Two circuit boards stand on this plate, the main deck of a racing quadcopter, and four rotor arms are clamped under it. Take the craft's centre as datum, x forward. M3 screws come from below at (±10, ±10) and (±19.1, ±19.1) mm and must tighten without a tool above, where boards and wires leave no room. The arms are 9 mm wide and lie along the diagonals; each carries 15 N of lift 97.6 mm out, and so pries at its two screws with 80 to 100 N. Posts 4.5 mm across, threaded M3, stand on top at (22.5, ±11) and (-26, ±11) and are screwed on from below. It lives with crashes and dust, and 200 are needed each year.

There is no room to hold a nut once boards and wires are on, so the nuts must belong to the plate. I press M3 broaching nuts for laminates into eight 4.2 mm holes from above. A pull from below then seats them harder.

The plate is 2 mm phenolic laminate, drilled and routed underside up, so that the holes' lower mouths can be chamfered in the same setting. The chamfers lead the screws in.

Each arm is covered by a lobe as wide as itself, running out to 31.5 mm from the centre. That leaves 2.4 mm of laminate beside and beyond each outer nut's hole, and gives the arm an edge to bear on as it lifts.

The posts fall outside the lobes, so the plate grows a nose and a tail, with 3.2 mm from each post's axis to the front or rear edge. Their holes are plain 3.2 mm clearance. Two rounded windows open the middle, ahead of and behind the boards' screws.

CAD program (FreeCAD, mm):

```python
"""Middle plate."""

import math
import FreeCAD as App
import Part
from FreeCAD import Vector

M3_CLEAR = 3.2
LEAD_IN = 0.3
ARM_W = 9
PLATE_T = 2
STACK = 20  # standard 20 x 20 stack; its screws are the arms' inner screws too
INNER_SCREW_R, OUTER_SCREW_R = STACK / math.sqrt(2), 27
LOBE_R, LOBE_CORNER, WAIST, INSIDE_R = 31.5, 2.4, 14.5, 1.5
FRONT_POST_X, REAR_POST_X, POST_Y = 22.5, -26, 11
POST_EAR = 3.2  # plate round each standoff
PRESS_NUT_HOLE = 4.2
MIDDLE_WINDOWS = [(18.5, 6, 10), (-21, 8, 12)]  # x, length, width
ROTORS = [("rear right", 225, -1, 45, -14), ("front right", 315, 1, 10, -42), ("front left", 45, -1, 106, 30), ("rear left", 135, 1, 69, 13)]
POSTS = [(x, side * POST_Y) for x in (FRONT_POST_X, REAR_POST_X) for side in (-1, 1)]


def polar(radius, degrees):
    return radius * math.cos(math.radians(degrees)), radius * math.sin(math.radians(degrees))


def rounded(corners):
    """A polygon of (x, y, radius) corners."""
    points = [Vector(x, y, 0) for x, y, _ in corners]
    arcs = []
    for i, (_, _, radius) in enumerate(corners):
        corner = points[i]
        back = (points[i - 1] - corner).normalize()
        ahead = (points[(i + 1) % len(points)] - corner).normalize()
        half_angle = back.getAngle(ahead) / 2
        reach = radius / math.tan(half_angle)
        middle = corner + (back + ahead).normalize() * (radius / math.sin(half_angle) - radius)
        arcs.append((corner + back * reach, middle, corner + ahead * reach))
    edges = []
    for i, (start, middle, end) in enumerate(arcs):
        edges.append(Part.Arc(start, middle, end).toShape())
        edges.append(Part.makeLine(end, arcs[(i + 1) % len(arcs)][0]))
    return Part.Face(Part.Wire(edges))


def both_sides(half):
    return half + [(x, -y, radius) for x, y, radius in reversed(half) if y]


def lobe(bearing):
    """The corners of a plate's lobe over one arm, anticlockwise."""
    turn = App.Rotation(Vector(0, 0, 1), bearing)
    corners = [turn.multVec(Vector(LOBE_R, side * ARM_W / 2, 0)) for side in (-1, 1)]
    return [(corner.x, corner.y, LOBE_CORNER) for corner in corners]


LOBE_SHIFT = ARM_W / math.sqrt(2)  # a lobe's edge lies this far from the diagonal, along X or Y
WAIST_CORNERS = [*lobe(45), (WAIST - LOBE_SHIFT, WAIST, 3), (LOBE_SHIFT - WAIST, WAIST, 3), *lobe(135)]


def arm_screws(radius):
    return [polar(radius, bearing) for _, bearing, *_ in ROTORS]


def hole_rims(plate, *diameters):
    return [edge for edge in plate.Edges if edge.isClosed() and round(2 * edge.Curve.Radius, 2) in diameters]


ear_y = POST_Y + POST_EAR
nose = [(FRONT_POST_X + POST_EAR, ear_y - 1, 2.5), (ear_y + 1 + LOBE_SHIFT, ear_y + 1, INSIDE_R)]
tail = [(-ear_y - 1 - LOBE_SHIFT, ear_y + 1, INSIDE_R), (REAR_POST_X - POST_EAR, ear_y - 0.5, 3)]
plate = rounded(both_sides(nose + WAIST_CORNERS + tail)).extrude(Vector(0, 0, PLATE_T))
for x, y in arm_screws(INNER_SCREW_R) + arm_screws(OUTER_SCREW_R):
    plate = plate.cut(Part.makeCylinder(PRESS_NUT_HOLE / 2, PLATE_T + 2, Vector(x, y, -1)))
for x, y in POSTS:
    plate = plate.cut(Part.makeCylinder(M3_CLEAR / 2, PLATE_T + 2, Vector(x, y, -1)))
if plate.ShapeType != "Solid":
    plate = plate.Solids[0]
bottom_rims = [edge for edge in hole_rims(plate, M3_CLEAR, PRESS_NUT_HOLE) if edge.CenterOfMass.z < PLATE_T / 2]
plate = plate.makeChamfer(LEAD_IN, bottom_rims)
for x, length, width in MIDDLE_WINDOWS:
    window = rounded(both_sides([(x + length / 2, width / 2, 2), (x - length / 2, width / 2, 2)]))
    window.translate(Vector(0, 0, -1))
    plate = plate.cut(window.extrude(Vector(0, 0, PLATE_T + 2)))

result = plate
Part.show(result)
```
